In a 560 V stator, the legs of one phase's coils climb outward from their slots and pass beneath the end turns of another phase. Each such leg needs insulation on the side that faces the axis. Radii are from the axis, heights from the stack's end face. The leg's inner face leaves the slot insulation at radius 28.7, height 3 mm, slopes out to radius 34.5 at height 7.5, and goes on straight to height 11, where its own end turn begins. It is 8.4 mm wide. From height 8 upward, a rolled film with its outside at radius 34.25 already parts the phases. Six legs at each end of the motor make 12,000 pieces a year. Winding temperature is 130 °C; varnish follows.

Between the slot insulation and the rolled film, the leg would have only its enamel against the other phase. This piece bridges that stretch. It starts at height 3, where the slot insulation ends, follows the leg's slope, and ends at height 11, so that it laps the rolled film by 3 mm.

There is just 0.25 mm between the leg and the rolled film, so the piece is 0.25 mm PET, cut on a steel-rule die. One crease of about 52° gives it the leg's shape. The crease has a small radius, because a sharp fold could crack the film.

At 9.5 mm wide it covers the 8.4 mm leg with about 0.5 mm over on each side. The next coils press it down, and varnish holds it.

CAD program (build123d, mm):

```python
"""Inner knee barrier."""

from build123d import *

SLOT_TOP = 28.2
FILM_T, FILM_BEND, CUFF = 0.25, 0.4, 3
WEDGE_T = 0.5
COIL_TOP = SLOT_TOP + WEDGE_T
KNEE_TO, KNEE_FILM_W = 7.5, 9.5  # so far beyond the stack a coil's leg has reached its tier; width of the film that covers it there
TIER_IN = 28.8
TIER_T = 5.2
TIER_FROM = 11
TIER = {phase: TIER_IN + k * (TIER_T + FILM_T) for k, phase in enumerate("WVU")}


def knee_line(phase):
    """The inner face of a coil's leg from the cuff to its end turn, as (radius, height beyond the stack)."""
    return (COIL_TOP, CUFF), (TIER[phase] + FILM_T, KNEE_TO), (TIER[phase] + FILM_T, TIER_FROM)


phase = "V"

with BuildPart() as barrier:
    with BuildSketch(Plane.XZ):
        with BuildLine():
            FilletPolyline(*knee_line(phase), radius=FILM_BEND + FILM_T)
            offset(amount=FILM_T, side=Side.LEFT)
        make_face()
    extrude(amount=KNEE_FILM_W / 2, both=True)

result = barrier.part
```
